Please design the panel that carries the power connections on the left side of a dispensing machine's cabinet. It closes an opening 210 mm wide and 495 mm high between two 40 mm steel frame posts, flush with their outside.

Measure from the opening's lower front corner, backward and then up. A breaker box is centred at (105, 408). It has four M3 screws at 160 × 94 mm and a 28 mm lead entry in its middle. A foot-switch socket sits at (120, 244) and the mains inlet at (120, 32). Both snap into openings 48 mm wide and 30 mm high, in a wall of 1 to 2 mm.

People pull the plugs by hand, with up to 80 N. The workshop is dry, but solvent gets splashed. We need 120 a year.

The snap-in sockets call for a thin wall, so this is a flat 1.5 mm sheet of DC01. It fills the 210 × 495 mm opening and is welded to the posts. They stiffen its long edges, so it needs no folds. It is powder coated with the frame, which also seals the weld.

The laser cuts every opening in one pass. The two socket windows are 48 × 30 mm with 2 mm corners. Below the mains inlet, 32 - 15 = 17 mm of sheet remains to take the pull on the plug.

A 1.5 mm wall is too thin for a useful M3 thread. The four box holes are therefore 4.2 mm, for self-clinching nuts pressed in before welding. Nobody then has to hold a nut inside the cabinet. The nuts' threads are plugged before the powder coating, which would otherwise jam the screws. The lead hole is 30 mm, 1 mm clear all round the box's entry.

The part in CadQuery (millimetres):

```python
"""Service panel. x runs into the cabinet, y backward and z up, from the floor under the cabinet's front left corner; the opening's lower front corner is at (0, 40, 160)."""

import cadquery as cq

CLINCH = {3: (4.2, 6.3, 1.5), 4: (5.4, 7.9, 2), 5: (6.4, 8.7, 2)}  # self-clinching nuts: hole, body, height
TUBE = 40
BASE_Z, FRAME_TOP = 120, 695
SILL, LINTEL = BASE_Z + TUBE, FRAME_TOP - TUBE
SKIN = 1.5
SERVICE_Y = 250  # the service panel ends at a post here
BOX_AT = (0, 145, 568)
SOCKET, PEDAL_AT, INLET_AT = (48, 30), (0, 160, 404), (0, 160, 192)


def window(at, width, height, depth, radius=2):
    return (
        cq.Workplane("YZ", origin=at)
        .rect(width, height)
        .extrude(depth)
        .edges("|X")
        .fillet(radius)
    )


panel = (
    cq.Workplane("XY", origin=(0, TUBE, SILL))
    .box(SKIN, SERVICE_Y - TUBE, LINTEL - SILL, centered=False)
)

# Holes for the box screws' self-clinching nuts
panel = panel.cut(
    cq.Workplane("YZ", origin=BOX_AT)
    .rarray(160, 94, 2, 2)
    .circle(CLINCH[3][0] / 2)
    .extrude(SKIN)
)
panel = panel.cut(cq.Workplane("YZ", origin=BOX_AT).circle(30 / 2).extrude(SKIN))

for at in (PEDAL_AT, INLET_AT):
    panel = panel.cut(window(at, *SOCKET, SKIN))

result = panel
```
